Inside a robot's wrist, a 30 mm tube shaft turns at about 1,200 rpm between two oil rooms that must stay apart. This piece parts them, and also holds the shaft's bearing in place against 620 N of gear thrust. Measured forward from the wrist body's rear face, a 47 mm bore runs in to a shoulder at 139.5. The bearing, 30 x 47 x 9, lies against that shoulder, with a shim of nominally 0.5 mm behind it. At the rear a reducer's carrier closes the bore: its face lies at -5 and has a 56 mm opening. Round the bore's mouth there is room 63 mm wide from -5 to 0. The carrier's own screws must clamp only the wrist body, never this piece. 200 a year.

The gap from the shim to the carrier is 135 mm, so a plain sleeve turned from S355 tube fills it. It is 134.9 mm long: the last 0.1 mm stays free, and the shim is picked to keep it so. The carrier's screws then can't press on the bearing.

The outside is 46.96 mm, a sliding fit for retaining compound, which fixes the sleeve and closes that leak path. The 38 mm bore clears the shaft by 4 mm all round, and its front end bears, through the shim, only on the bearing's outer ring.

A 47 mm end would drop into the carrier's 56 mm opening. A collar of 62 x 4 mm gives it a land 2.4 mm wide to lean on, inside its chamfer; 620 N over 440 mm² is 1.4 MPa. The rear end is recessed 42 x 7 mm for a standard 30 mm lip seal, which parts the oils.

The model, in FreeCAD:

```python
"""Seal sleeve. Its axis is z, which points forward; the wrist body's rear face lies at z = -195."""

import FreeCAD as App
import Part
from FreeCAD import Vector

SHIM = 0.5
LEAD = 0.6  # lead-in chamfer
SLIP = 0.04  # pins, spigots and pilots that slide in are so much under size
END_PLAY = 0.1
B6906 = (30, 47, 9)  # bore, diameter, width
CARRIER_RECESS = 5  # centres the driven part
A5_MITRE_BACK = 55
A4_X = -195
SEAL_COLLAR = (62, 4)
TUBE_BEARING_X = -A5_MITRE_BACK - SHIM  # the front of the shaft's bearing, at the bore's shoulder
SLEEVE_SEAL = (30, 42, 7)

SEAL_SLEEVE_X = A4_X - CARRIER_RECESS + END_PLAY
SEAL_SLEEVE_END = TUBE_BEARING_X - B6906[2] - SHIM
SEAL_SLEEVE_BORE = 38

collar_r = SEAL_COLLAR[0] / 2
collar_end = SEAL_SLEEVE_X + SEAL_COLLAR[1]
body_r = (B6906[1] - SLIP) / 2
bore_r = SEAL_SLEEVE_BORE / 2
seal_r = SLEEVE_SEAL[1] / 2
seal_end = SEAL_SLEEVE_X + SLEEVE_SEAL[2]

# (radius, height) points
SEAL_SLEEVE_PROFILE = [
    (collar_r - LEAD, SEAL_SLEEVE_X),
    (collar_r, SEAL_SLEEVE_X + LEAD),
    (collar_r, collar_end),
    (body_r, collar_end),
    (body_r, SEAL_SLEEVE_END - LEAD),
    (body_r - LEAD, SEAL_SLEEVE_END),
    (bore_r + LEAD, SEAL_SLEEVE_END),
    (bore_r, SEAL_SLEEVE_END - LEAD),
    (bore_r, seal_end),
    (seal_r, seal_end),
    (seal_r, SEAL_SLEEVE_X + LEAD),
    (seal_r + LEAD, SEAL_SLEEVE_X),
]

points = [Vector(r, 0, z) for r, z in SEAL_SLEEVE_PROFILE]
half_section = Part.Face(Part.makePolygon(points + points[:1]))

result = half_section.revolve(Vector(0, 0, 0), Vector(0, 0, 1), 360)
Part.show(result)
```
